Left half of an arm's root; 200 a year. Datum: shoulder axis (0,0), y up the arm, depth from the parting plane.

- Right half: 6 mm dowels at (-55,-62), (27,-36); M6 threads at (-53,-30), (42,-58), (3,102).
- Weight pivot (0,-137): bearing 68 × 15 at depth 19 to 34, loaded with about 660 N. An 80 mm crank disc turns beside it to depth 12.5. A 6 mm link runs up from it between x -40 and -11.5.
- Fixed ballast round the pivot: radius 51.5 to 83, from 166° to 409°, depth 30; M6 threads at radius 67, at 190°, 290°, 30°.
- Hollow beam from y 55: inside x -47.5 to 15.5, depth 22.5. Its M8 screws, at (-21,67) and (-21,103), are drawn to 22 N m.
- A pull on the arm bends this joint with 130 N m.
- A swinging weight passes at depth 38.

Pockets open from the parting plane, and the bearing shoulder lies at the far side, so half a hub can be milled from 6061 plate in two set-ups. It is 36 mm thick, 2 mm clear of the weight.

An 84 mm pocket, 19 mm deep, gives the crank room. The bearing sits below it against a 2 mm lip. Round it the ballast's bay leaves a 6 mm web for three countersunk screws. Pocket corners of 8.5 mm suit a 16 mm cutter.

One dowel has a round hole and locates the half. The other has a slot pointing at the first, so hole spacing can't jam them.

The spigot reaches 60 mm into the beam. Its raised slab meets the beam's wall and holds the M8 threads, 36 mm apart. Each screw clamps about 14 kN, so friction holds 2 to 3 kN. The 130 N m asks 130 / 0.036 = 3.6 kN; then the beam shifts 0.15 mm and bears on the spigot's sides.

CAD program (FreeCAD, mm):

```python
"""Left hub. The parting plane is z = 0 and depth runs toward -z: the half is drawn upward, and mirrored at the end."""

import math
import FreeCAD as App
import Part
from FreeCAD import Vector

PIVOT_DROP = 137
HUB_HALF, HUB_TOP, HUB_CORE, HUB_POCKET, RING_HALF = 36, 55, 50, 19, 30
PIVOT_SHOULDER = 60
RING_ENDS, RING_SCREW_R, RING_SCREW_ANGLES = (165, 410), 67, (190, 290, 390)
HUB_TIES, HUB_TIE_SEATS, HUB_DOWELS = [(-53, -30), (42, -58), (3, 102)], (28, 28, 5), [(-55, -62), (27, -36)]
DRUM_D = 166
BEAM_X = (-50, 18)
BEAM_WIDTH = 50
BEAM_WALL = 2.5
SPIGOT, SPIGOT_STEP, SPIGOT_SLAB, SPIGOT_PLAY, BEAM_SCREW_X = 60, 11, (-34, -8), 0.3, -21
HUB_SCREW_ALONG = (12, 48)
LINK_CHANNEL = (-40, -11.5)
LINK_SHEET = 6
CLEARANCE = {2: 2.4, 2.5: 2.9, 3: 3.4, 4: 4.5, 5: 5.5, 6: 6.6, 8: 9, 10: 11}  # ISO 273
COUNTERBORE = {2: 4.4, 2.5: 5, 3: 6.5, 4: 8, 5: 10, 6: 11, 8: 15, 10: 18}
BEARINGS = {"6803": (17, 26, 5, 19.9), "6804": (20, 32, 7, 23.8), "6905": (25, 42, 9, 30.5), "6008": (40, 68, 15, 49), "6910": (50, 72, 12, 57)}  # bore, outside, width, inner ring
RING_PRESS = 0.01


def sin(angle):
    return math.sin(math.radians(angle))


def cos(angle):
    return math.cos(math.radians(angle))


def tan(angle):
    return math.tan(math.radians(angle))


def polar(radius, angle, centre=(0, 0)):
    return centre[0] + radius * cos(angle), centre[1] + radius * sin(angle)


def line(start, end):
    return Part.LineSegment(Vector(*start), Vector(*end)).toShape()


def arc(start, middle, end):
    return Part.Arc(Vector(*start), Vector(*middle), Vector(*end)).toShape()


def prism(edges, height):
    return Part.Face(Part.Wire(edges)).extrude(Vector(0, 0, height))


def between(u0, u1, v0, v1, height):
    return Part.makeBox(u1 - u0, v1 - v0, height, Vector(u0, v0, 0))


def upright(solid, *spots):
    """The edges of a prism that stand on the spots (x, y)."""
    return [e for e in solid.Edges if any(math.hypot(e.CenterOfMass.x - x, e.CenterOfMass.y - y) < 0.01 for x, y in spots)]


def sector(inner, outer, start, end, centre, corner, height):
    """A sector whose inner corners are rounded."""
    middle = (start + end) / 2
    solid = prism([
        arc(*[polar(outer, angle, centre) for angle in (start, middle, end)]),
        line(polar(outer, end, centre), polar(inner, end, centre)),
        arc(*[polar(inner, angle, centre) for angle in (end, middle, start)]),
        line(polar(inner, start, centre), polar(outer, start, centre)),
    ], height)
    return solid.makeFillet(corner, upright(solid, polar(inner, start, centre), polar(inner, end, centre)))


def tangent(point, centre, radius, side):
    """Where a line from point touches a circle."""
    du, dv = point[0] - centre[0], point[1] - centre[1]
    return polar(radius, math.degrees(math.atan2(dv, du) + side * math.acos(radius / math.hypot(du, dv))), centre)


def at(x, y, z, way=(0, 0, 1)):
    """A place whose z points the given way: out of a hole, or toward a screw's head."""
    return App.Placement(Vector(x, y, z), App.Rotation(Vector(0, 0, 1), Vector(*way)))


def hole_form(*steps, point=False):
    """The room of a hole along -Z, from steps (diameter, depth); point ends it in a 140 degree drill's cone."""
    tip = steps[-1][1] + point * steps[-1][0] / 2 * tan(20)
    corners = [(0, steps[0][1]), *steps, (0, tip), (0, steps[0][1])]
    profile = Part.makePolygon([Vector(d / 2, 0, -depth) for d, depth in corners])
    return Part.Face(profile).revolve(Vector(0, 0, 0), Vector(0, 0, 1), 360)


def drilled(d, depth):
    return hole_form((d, 0), (d, depth))


def reamed(d, depth, stock=0.2):
    return hole_form((d, 0), (d, depth), (d - stock, depth), (d - stock, depth + 1), point=True)


def ring_seat(bearing):
    """Diameter and width of the seat of a bearing's outer ring."""
    return BEARINGS[bearing][1] - RING_PRESS, BEARINGS[bearing][2]


def counterbored(size, depth, above):
    """From the face that the head bears on."""
    return hole_form((COUNTERBORE[size], -above), (COUNTERBORE[size], 0), (CLEARANCE[size], 0), (CLEARANCE[size], depth))


def countersunk(size, depth):
    """From the top of an ISO 10642 head."""
    head, d = 2.24 * size, CLEARANCE[size]
    return hole_form((head + 1, -0.5), (d, (head - d) / 2), (d, depth))


def cut(body, form, places):
    for place in places:
        body = body.cut(form.transformed(place.toMatrix()))
    return body


SLAB_TOP, HUB_PIVOT = BEAM_WIDTH / 2 - BEAM_WALL, (0, -PIVOT_DROP)
RING_SCREWS = [polar(RING_SCREW_R, angle, HUB_PIVOT) for angle in RING_SCREW_ANGLES]
HUB_BEAM_SCREWS = [(BEAM_SCREW_X, HUB_TOP + along) for along in HUB_SCREW_ALONG]
SPIGOT_X = (BEAM_X[0] + BEAM_WALL + SPIGOT_PLAY / 2, BEAM_X[1] - BEAM_WALL - SPIGOT_PLAY / 2)


def spigot(root):
    """The low step of the end that goes into the beam"""
    x0, x1 = SPIGOT_X
    end = HUB_TOP + SPIGOT
    step = between(x0, x1, root, end, SPIGOT_STEP)
    return step.makeChamfer(1, upright(step, (x0, end), (x1, end)))


def slab(root):
    """The raised part of a spigot, blended into the body that it leaves."""
    x0, x1 = SPIGOT_SLAB
    end = HUB_TOP + SPIGOT - 2
    corners = [(x0 - 10, root), (x1 + 10, root), (x1 + 10, HUB_TOP), (x1, HUB_TOP), (x1, end), (x0, end), (x0, HUB_TOP), (x0 - 10, HUB_TOP)]
    solid = prism([line(a, b) for a, b in zip(corners, corners[1:] + corners[:1])], SLAB_TOP)
    solid = solid.makeFillet(4.2, upright(solid, (x0, HUB_TOP), (x1, HUB_TOP)))
    return solid.makeFillet(3, upright(solid, (x0, end), (x1, end)))


def hub_body():
    rear, front, nose = (SPIGOT_X[0], HUB_TOP), (SPIGOT_X[1], HUB_TOP), (26, 0)
    left, right = tangent(rear, HUB_PIVOT, DRUM_D / 2, 1), tangent(nose, HUB_PIVOT, DRUM_D / 2, -1)
    body = prism([
        line(rear, left),
        arc(left, polar(DRUM_D / 2, 270, HUB_PIVOT), right),
        line(right, nose),
        line(nose, front),
        line(front, rear),
    ], HUB_HALF)
    return body.makeFillet(60, upright(body, nose))


def dowel_slot(depth):
    """One dowel locates the left half of the hub; the other, in this slot, only keeps it from turning"""
    (x0, y0), (x1, y1) = HUB_DOWELS
    r = 6.04 / 2
    u = 8 / 2 - r
    slot = prism([
        line((-u, -r), (u, -r)),
        arc((u, -r), (u + r, 0), (u, r)),
        line((u, r), (-u, r)),
        arc((-u, r), (-u - r, 0), (-u, -r)),
    ], depth)
    turn = App.Rotation(Vector(0, 0, 1), math.degrees(math.atan2(y1 - y0, x1 - x0)))
    return slot.transformed(App.Placement(Vector(x1, y1, 0), turn).toMatrix())


outside, width = ring_seat("6008")
half = hub_body().fuse(spigot(HUB_TOP - 1)).fuse(slab(HUB_TOP - 1)).removeSplitter()
half = half.cut(sector(HUB_CORE, DRUM_D, *RING_ENDS, HUB_PIVOT, 8.5, RING_HALF))

room = between(LINK_CHANNEL[0], 16, -PIVOT_DROP, 42, HUB_POCKET)
room = room.makeFillet(8.5, upright(room, (LINK_CHANNEL[0], 42), (16, 42)))
room = room.fuse(Part.makeCylinder(42, HUB_POCKET, Vector(*HUB_PIVOT))).removeSplitter()
half = half.cut(room)
half = half.cut(between(*LINK_CHANNEL, 0, HUB_TOP + SPIGOT + 1, LINK_SHEET / 2 + 1.5))

half = cut(half, hole_form((outside + 1, 0), (outside, 0.5), (outside, width), (PIVOT_SHOULDER, width), (PIVOT_SHOULDER, 20)), [at(*HUB_PIVOT, HUB_POCKET, (0, 0, -1))])
half = cut(half, countersunk(6, 8), [at(*spot, HUB_HALF) for spot in RING_SCREWS])
half = cut(half, reamed(6, 12), [at(*HUB_DOWELS[0], 0, (0, 0, -1))])
half = half.cut(dowel_slot(11))
half = cut(half, counterbored(6, 30, 40), [at(*spot, z) for spot, z in zip(HUB_TIES, HUB_TIE_SEATS)])
half = cut(half, drilled(8, SLAB_TOP), [at(*spot, SLAB_TOP) for spot in HUB_BEAM_SCREWS])  # tapped M8

result = half.removeSplitter().mirror(Vector(0, 0, 0), Vector(0, 0, 1))
Part.show(result)
```
